- Turns with a spinning wheel's spindle and leads the yarn round the bobbin, at up to 1,570 rpm.
- Positions run along the spindle from the pulley's largest groove, negative to the rear.
- The steel spindle has a 10.04 mm knurled seat from −39 forward to −24, where an 18 mm collar begins. Yarn leaves the collar sideways at −14.5.
- The wooden pulley's flat rear face, 98 mm across, is at −5.5 and can be glued to.
- The bobbin lies from −42 to −154, with 1 mm of end float either way. Its front end is 64 mm across and its rear end 78 mm.
- The bobbin's brake line runs in a groove at −148, then slants forward to an eye at −128, 141 mm from the axis. Where it passes 65 mm from the axis it is at −140.
- It carries twelve screw hooks, thread 2 x 8 mm, to spread the yarn along the bobbin.
- Room: 120 mm radius.
- 2,000 a year.

The shape is a U round the bobbin. Cut from solid wood, either the arms or the bridge would have short grain and could snap, so I rout it from 18 mm beech ply.

The bridge is 15 mm deep and pressed on the spindle's seat up to the collar, through a 10 mm bore with a countersunk lead-in. Two shoulders run forward to −5.5 and are glued to the pulley, so the torque doesn't depend on the knurl alone. The 30 mm window between them leaves the yarn's exit open.

The arms reach 71 mm from the axis and stop at −136, 4 mm short of the brake line where it slants past their tips. The bobbin's front end stays 2 mm from the bridge even at the end of its float. At full speed each arm pulls outward with about 30 N, which bends its root to roughly 2 MPa.

The hook pilots alternate between the two arms in 6.5 mm steps, so the yarn can be moved along in small stages. Edges are rounded to 4 mm.

The part in FreeCAD (millimetres):

```python
"""Flyer."""

import FreeCAD as App
import Part
from FreeCAD import Vector

LARGE_EDGE_R = 4
HOOK_SCREW = (2, 8)
WHORL_T = 5.5
FLYER_SEAT_D = 10
WINDOW_Y = -24
BRIDGE_Y = -39
FLYER_T = 18
FLYER_HALF = [(15, WINDOW_Y, 7), (15, 8, 5), (34, 8, 5), (68, -64, 130), (71, -136, 6), (57, -136, 6), (54, -78, 60), (38, BRIDGE_Y, 8)]
HOOKS, HOOK_PITCH, HOOK_LAST, HOOK_X, HOOK_SWEEP = 12, 6.5, -130, 63.5, 520


def board(rows, thickness, edge):
    """A flat piece about its middle plane, rounded over on both faces."""
    points = [Vector(x, y, -thickness / 2) for x, y, r in rows]
    part = Part.Face(Part.makePolygon(points + points[:1])).extrude(Vector(0, 0, thickness))
    for x, y, r in rows:
        corner = min(part.Edges, key=lambda e: e.CenterOfMass.distanceToPoint(Vector(x, y, 0)))
        part = part.makeFillet(r, [corner])
    flats = [f for f in part.Faces if abs(f.normalAt(0, 0).z) > 0.9]
    return part.makeFillet(edge, [e for f in flats for e in f.Edges])


def pilots(places, z, size, direction):
    d, depth = round(0.7 * size[0], 1), min(size[1] + 0.5, 7 * size[0])
    return [Part.makeCylinder(d / 2, depth, Vector(x, y, z), Vector(0, 0, direction)) for x, y in places]


def mirrored(half):
    return half + [(-x, y, r) for x, y, r in half[::-1]]


HOOK_PLACES = [((-1) ** k * (HOOK_X - (k * HOOK_PITCH) ** 2 / HOOK_SWEEP), HOOK_LAST + k * HOOK_PITCH)
               for k in range(HOOKS)]  # they open outward, so the yarn pulls against their shanks; in turn on either arm

part = board(mirrored(FLYER_HALF), FLYER_T, LARGE_EDGE_R)
part = part.cut(Part.makeBox(200, 50, 2 * FLYER_T, Vector(-100, -WHORL_T, -FLYER_T)))

down = Vector(0, 0, -1)
sink_r = (FLYER_SEAT_D + 1) / 2
seat = Part.makeCylinder(FLYER_SEAT_D / 2, WINDOW_Y - BRIDGE_Y + 1, Vector(0, 0, 0), down)
seat = seat.fuse(Part.makeCone(sink_r, 0, sink_r, Vector(0, 0, 0), down)).removeSplitter()
seat.Placement = App.Placement(Vector(0, WINDOW_Y, 0), App.Rotation(Vector(1, 1, 1), -120))
part = part.cut(seat)

part = part.cut(pilots(HOOK_PLACES[::2], -FLYER_T / 2, HOOK_SCREW, 1))
part = part.cut(pilots(HOOK_PLACES[1::2], FLYER_T / 2, HOOK_SCREW, -1))

result = part.removeSplitter()
Part.show(result)
```
